This is the fixed housing of a car's belt tensioner, 150,000 a year, in a dusty engine bay at up to 120 °C. Heights count from the engine face, angles anticlockwise from above. M8 screws sit 48 mm from the pivot axis at 95° and 227°. An M6 cross bolt runs along 26°, 40.5 mm up and 41 mm from the axis, on the 116° side. Measured back from its point nearest the axis, its head seats at 17.5 mm and the engine's side face lies at 9.5 mm. Two bushes, 23 mm outside with 30 mm flanges, seat at 5 and 53 mm; a 30 mm shaft head lies below. A brake liner of 31 mm bore grips from 33 to 52.5 mm. A left-handed spring of 6 mm square wire, 50 mm mean diameter and 6.5 mm pitch, starts at 30° on a floor at 5 mm and pushes with 35 N m. A 67 mm dust ring with a 68 mm bead snaps in at 30 to 32 mm. The swinging arm's 68 mm cap begins at 38 mm. Its 6 mm stop pin, 37.5 mm out and reaching down to 35.5 mm from a block that begins at 42 mm, must stop at 0° and 30°, with 653 N at 0°. The belt pulls 566 N at 81 mm.

One piece must join engine, pivot, spring and stops, so I die cast it in A380 aluminium: a cup with a central boss, two gusseted ears and a lug for the cross bolt.

The spring's end pushes with 35 N m / 25 mm = 1,400 N. It meets a flat abutment 5.5 mm high, at 1,400 / (6 x 5.5) = 42 MPa. A wall a quarter turn on takes the coil's equal outward push, and three ribs, each higher than the last, carry the end turn as it climbs.

The boss is 31 mm across outside and 23 mm inside, which leaves 4 mm of wall and serves as the brake drum. Drum and bore are cut in one set-up, so they run true. Both bore mouths are chamfered 1.5 mm to clear the radius behind the bush flanges.

A track in the raised ledge, 41 mm high, gives the pin a stop at each end and 5.5 mm of overlap. Its floor lies 1 mm below the pin. The seal's groove is cut inside the rim.

The part in build123d (millimetres):

```python
"""Base."""

from functools import cache
from math import asin, cos, degrees, radians, sin, tan
from build123d import *

DRAFT, RIB_DRAFT, CORE_DRAFT, WALL = 1, 1.5, 2, 3.5  # die castings
STOCK = 0.5  # on machined faces
CUP_R, RIM_Z, LUG_Z = 37.5, 34.5, 41
RECESS_R, RECESS_Z, RECESS_RIBS = 31, 1, 3  # each rib runs right across
EAR_AT, EAR_R, EAR_Z, EAR_FLARE = 48, 11.5, 9, 28
EAR_ANGLES, EAR_HOLE = (227, 95), 9  # clearance for M8
LUG_X, WEB_Z = 53, 23
STOP_ANGLE = -10
STOP_SPAN = 20
STOP_R = 41.5
TRAVEL = 30
PIN_D = 6
PIN_AT = 37.5
PIN_Z = 35.5
CROSS_ANGLE, CROSS_SEAT, CROSS_AT, CROSS_Z = 26, -17.5, 41, 40.5  # axis of the mounting bolt
CROSS_WALL = 8
CROSS_HOLE = 6.6
EYE_R = 7.5
EYE_DRAFT = 5
DRUM_R, DRUM_Z, DRUM_LEAD, BOSS_Z, BUSH_SEAT_Z = 15.5, 31, 0.5, 53, 5  # the pivot boss; its upper part is the damper's drum
FLOOR_Z, BORE_R, SEAL_Z, SEAL_GROOVE = 5, 33.5, 30, (0.7, 2)  # floor, and the seal's seat
HEAD_R = 15
BUSH_BORE = 23
BUSH_LEAD = 1.5
WIRE = 6
COIL_R = 25
COIL_PITCH = 6.5
START_ANGLE = 30
SPRING_Z, COIL_OUT = FLOOR_Z + WIRE / 2, COIL_R + WIRE / 2
PIN_ANGLE, PIN_SPAN = STOP_ANGLE + STOP_SPAN / 2, 2 * degrees(asin(PIN_D / 2 / PIN_AT))
ON_Z = (Align.CENTER, Align.CENTER, Align.MIN)


def polar(radius, angle):
    return radius * cos(radians(angle)), radius * sin(radians(angle))


def outline(*corners):
    """A closed outline; a third number rounds that corner."""
    with BuildSketch() as sketch:
        Polygon(*[c[:2] for c in corners], align=None)
        for x, y, radius in (c for c in corners if len(c) == 3):
            fillet(sketch.vertices().sort_by_distance((x, y, 0))[0], radius)
    return sketch.sketch


def disc(radius, at=(0, 0)):
    with BuildSketch() as sketch, Locations(at):
        Circle(radius)
    return sketch.sketch


def turned(*corners):
    """An outline in (radius, z), revolved about z."""
    with BuildPart() as part:
        revolve(Plane.XZ * outline(*corners))
    return part.part


def across(plane, *corners, reach=60):
    """An outline on that plane, extruded both ways."""
    with BuildPart() as part:
        extrude(plane * outline(*corners), reach, both=True)
    return part.part


def drafted(plan, z0, z1, angle=DRAFT, at=None):
    """The plan from z0 to z1, narrowing that way; it has its true size at z0, or at 'at'."""
    with BuildPart() as part:
        extrude(Pos(Z=z0) * plan, z1 - z0, dir=(0, 0, 1))
        sides = part.faces() - part.faces().filter_by(Plane.XY)
        draft(sides, Plane.XY.offset(at or z0), angle if z1 > z0 else -angle)
    return part.part


def level(part, z):
    """The edges that lie flat at this height."""
    return part.edges().filter_by(lambda edge: all(abs((edge @ t).Z - z) < 0.01 for t in (0, 0.5, 1)))


def cored(plan, z0, z1, angle=CORE_DRAFT, at=None, radius=1):
    """A drafted pocket whose far end, at z1, is rounded."""
    with BuildPart() as part:
        add(drafted(plan, z0, z1, angle, at))
        fillet(level(part, z1), radius)
    return part.part


def sector(r0, r1, start, span):
    with BuildSketch() as sketch:
        Circle(r1)
        Circle(r0, mode=Mode.SUBTRACT)
        add(outline((0, 0), polar(2 * r1, start), polar(2 * r1, start + span)), mode=Mode.INTERSECT)
        fillet(sketch.vertices().filter_by(lambda v: abs(v.Y) > 0.01), 1)
    return sketch.sketch


def ear_plan(inset=0):
    tip = EAR_AT + (EAR_R - inset) / sin(radians(EAR_FLARE))
    root = (tip - 20) * tan(radians(EAR_FLARE))
    return outline((20, -root), (tip, 0, EAR_R - inset), (20, root))


def eye_plan(inner):
    front, back, outer = CROSS_SEAT - STOCK, CROSS_SEAT + CROSS_WALL + STOCK, CROSS_AT + EYE_R
    return outline((front, inner), (back, inner), (back, outer), (front, outer))


def spring_seat(wall_r):
    """For the end turn that starts on the x axis: the wall that takes its outward push a quarter turn on, and three rests"""
    with BuildPart() as part:
        add(drafted(sector(COIL_OUT, wall_r, -125, 70), -1, SPRING_Z + 4, RIB_DRAFT, at=SPRING_Z - 1))
        for turn in (40, 160, 280):
            rest = outline((COIL_R - 4.5, -1.5, 1), (wall_r, -1.5), (wall_r, 1.5), (COIL_R - 4.5, 1.5, 1))
            top = FLOOR_Z + COIL_PITCH * (turn - 4) / 360
            add(Rot(Z=-turn) * drafted(rest, -1, top, CORE_DRAFT, at=top))
    return part.part


@cache
def base_blocks():
    """Cup with its ears, stop lug, ledge with both stops, and bolt lug, each drafted down from the parting."""
    with BuildSketch() as cup:
        Circle(CUP_R)
        add([Rot(Z=angle) * ear_plan() for angle in EAR_ANGLES])
        fillet(cup.vertices().filter_by(lambda v: Vector(v).length < EAR_AT and abs(v.Y) > 1), 10)
    front = 0.2 - CUP_R
    plans = [
        cup.sketch,
        outline((0, front), (LUG_X, front, 2), (LUG_X, LUG_X * tan(radians(STOP_ANGLE)), 2), (0, 0)),
        sector(BORE_R, STOP_R + 1, STOP_ANGLE - 5, 2 + 2 * STOP_SPAN + TRAVEL),
    ]
    return [*(drafted(plan, LUG_Z, -STOCK) for plan in plans), Rot(Z=CROSS_ANGLE) * drafted(eye_plan(24), LUG_Z, FLOOR_Z, EYE_DRAFT)]


def ear_scoop():
    """What is taken from above an ear along x; it leaves a gusset on each side."""
    with BuildSketch() as floor:
        add(ear_plan(WALL + 0.7))
        Circle(CUP_R + 0.2, mode=Mode.SUBTRACT)
        fillet(floor.vertices().group_by(Axis.X)[0], 2)
    with BuildPart() as part:
        add(drafted(floor.sketch, LUG_Z, EAR_Z, RIB_DRAFT, at=EAR_Z))
        add(across(Plane.XZ, (20, LUG_Z), (45, EAR_Z, 7), (70, EAR_Z), (70, LUG_Z), reach=30))
        add(turned((0, EAR_Z), (CUP_R + 1.6, EAR_Z), (CUP_R + 0.4, EAR_Z + 1, 2), (CUP_R - 0.05, RIM_Z + 0.05, 1.3), (0, RIM_Z + 0.05)), mode=Mode.SUBTRACT)
    return part.part


def stop_lug():
    """The hollow stop lug on its tangent web; a rib backs the place that the arm strikes."""
    slant = across(Plane.XZ, (LUG_X - 20, WEB_Z - 9.5), (LUG_X + 1, WEB_Z + 11.5), (70, WEB_Z + 11.5), (70, WEB_Z - 9.5))
    with BuildPart() as pocket:
        with BuildSketch() as plan:
            add(outline((14, WALL - CUP_R), (LUG_X - WALL, WALL - CUP_R), (LUG_X - WALL, -14), (14, -7.5)))
            Circle(CUP_R, mode=Mode.SUBTRACT)
            with Locations((STOP_R - 0.5, 0)):
                Rectangle(WALL, 100, mode=Mode.SUBTRACT)
            fillet(plan.vertices(), 1.5)
        add([cored(face, LUG_Z, WEB_Z + WALL, radius=0.8) for face in plan.faces()])
        add(Pos(-5, 0) * slant, mode=Mode.SUBTRACT)
    with BuildPart() as part:
        add(base_blocks()[1])
        add([slant, under_web()], mode=Mode.SUBTRACT)
        fillet(rim(part, lambda face: face.normal_at().Z < -0.06).filter_by(lambda e: e.center().X > 1 and e.center().Y < -30), 1)
        add(across(Plane.XZ, (-1, RIM_Z), (28, RIM_Z, 6), (39, LUG_Z, 10), (60, LUG_Z), (60, 50), (-1, 50)), mode=Mode.SUBTRACT)
        add(pocket.part, mode=Mode.SUBTRACT)
    return part.part


def under_web(z=WEB_Z):
    return turned((0, -1), (70, -1), (70, z), (CUP_R - 0.7, z, 3), (CUP_R - 0.9, 15), (0, 15))


@cache
def base_casting():
    cup, _, ledge, bolt_lug = base_blocks()
    track = cored(sector(BORE_R - 3, STOP_R + 4, PIN_ANGLE - PIN_SPAN / 2, PIN_SPAN + TRAVEL), LUG_Z + 1, RIM_Z, DRAFT, at=PIN_Z, radius=0.8)
    core, boss = BUSH_BORE / 2 - STOCK, DRUM_R + STOCK
    under_lug = turned((0, -1), (60, -1), (60, 36), (33, 9), (0, 9))
    with BuildPart() as bolt_eye:
        add(drafted(eye_plan(CROSS_AT - EYE_R - 2), LUG_Z, CROSS_Z + EYE_R, EYE_DRAFT))
        fillet(level(bolt_eye, CROSS_Z + EYE_R).filter_by(Axis.X), 6.5)
        add(drafted(eye_plan(24), WEB_Z, LUG_Z, at=LUG_Z) & (Rot(Z=-CROSS_ANGLE) * cup))  # its foot on the rim
    room = turned((0, BOSS_Z + STOCK), (boss, BOSS_Z + STOCK), (boss + 1, 11, 3), (COIL_R - 4, FLOOR_Z, 2), (COIL_R + 4, FLOOR_Z, 2),
                  (BORE_R - 1.1, FLOOR_Z + 5, 2), (BORE_R - 0.3, RIM_Z), (CUP_R - 2, RIM_Z), (CUP_R - 1.8, LUG_Z), (CUP_R + 1.5, 60), (0, 60))
    abutment = outline((14, 0), (BORE_R + 1, 0), (BORE_R, 8), (14, 8))  # the cut end of the wire lies flat on it
    with BuildPart() as recess:
        add(turned((20, -1), (21, RECESS_Z, 1), (RECESS_R - 1, RECESS_Z, 1), (RECESS_R, -1)))
        with PolarLocations(0, RECESS_RIBS, 15):
            add(across(Plane.YZ, (-1, -1), (1, -1), (2, 2), (-2, 2)), mode=Mode.SUBTRACT)
    with BuildPart() as part:
        add(cup)
        fillet(level(part, -STOCK), 1.5)
        split(bisect_by=Plane.XY.offset(RIM_Z), keep=Keep.BOTTOM)
        add([Rot(Z=angle) * ear_scoop() for angle in EAR_ANGLES], mode=Mode.SUBTRACT)
        add([stop_lug(), ledge - [track, under_web(WEB_Z + 4)], bolt_lug - under_lug, Rot(Z=CROSS_ANGLE) * bolt_eye.part])
        Cylinder(COIL_R, BOSS_Z + 1, align=ON_Z)
        with Locations(Rot(Z=START_ANGLE)):
            add(room - [spring_seat(BORE_R + 1), drafted(abutment, 2, SPRING_Z + 2.5, at=FLOOR_Z)], mode=Mode.SUBTRACT)
        add(recess.part, mode=Mode.SUBTRACT)
        add(turned((0, -1), (HEAD_R + 0.3, -1), (HEAD_R, BUSH_SEAT_Z - STOCK, 1), (core, BUSH_SEAT_Z - STOCK), (core - 0.8, 28, 1.5), (0, 28)), mode=Mode.SUBTRACT)
        add(cored(disc(core), BOSS_Z + STOCK, 29.5), mode=Mode.SUBTRACT)
        for angle in EAR_ANGLES:
            add(cored(disc(EAR_HOLE / 2 - 0.3, polar(EAR_AT, angle)), EAR_Z, 1.5, 3), mode=Mode.SUBTRACT)
            add(cored(sector(BORE_R, CUP_R + 1, angle - 25, 50), -1, EAR_Z - 4, 4), mode=Mode.SUBTRACT)
    return part.part


def rim(part, chosen):
    """The edges between the drafted sides and the faces chosen."""
    sides = part.faces().filter_by(lambda face: abs(face.normal_at().Z) < 0.06)
    return sides.edges() & (part.faces() - sides).filter_by(chosen).edges()


cross_bolt = Rot(Z=CROSS_ANGLE) * Pos(CROSS_SEAT, CROSS_AT, CROSS_Z) * Rot(Y=-90)

bore, mouth, (deep, wide) = BUSH_BORE / 2, BUSH_BORE / 2 + BUSH_LEAD, SEAL_GROOVE
with BuildPart() as part:
    add(base_casting())
    split(bisect_by=Plane.XY, keep=Keep.TOP)
    add(turned((0, -1), (HEAD_R + 0.5, -1), (HEAD_R + 0.5, BUSH_SEAT_Z), (mouth, BUSH_SEAT_Z), (bore, BUSH_SEAT_Z + BUSH_LEAD),
               (bore, BOSS_Z - BUSH_LEAD), (mouth, BOSS_Z), (DRUM_R - DRUM_LEAD, BOSS_Z), (DRUM_R, BOSS_Z - DRUM_LEAD), (DRUM_R, DRUM_Z),
               (20, DRUM_Z), (20, 60), (0, 60)), mode=Mode.SUBTRACT)
    add(turned((25, SEAL_Z), (BORE_R + deep, SEAL_Z), (BORE_R + deep, SEAL_Z + wide), (BORE_R, SEAL_Z + wide), (BORE_R, 36), (25, 36)), mode=Mode.SUBTRACT)
    with Locations(*[polar(EAR_AT, angle) for angle in EAR_ANGLES]):
        Cylinder(EAR_HOLE / 2, EAR_Z + 1, align=ON_Z, mode=Mode.SUBTRACT)
    with Locations(cross_bolt):
        Cylinder(CROSS_HOLE / 2, 2 * CROSS_WALL + 2, mode=Mode.SUBTRACT)
        with Locations((2, 0, 1), (2, 0, -CROSS_WALL - 1)):
            Box(2 * (CROSS_Z + 2 - RIM_Z) - 0.4, 24, 2, mode=Mode.SUBTRACT)

result = part.part
```
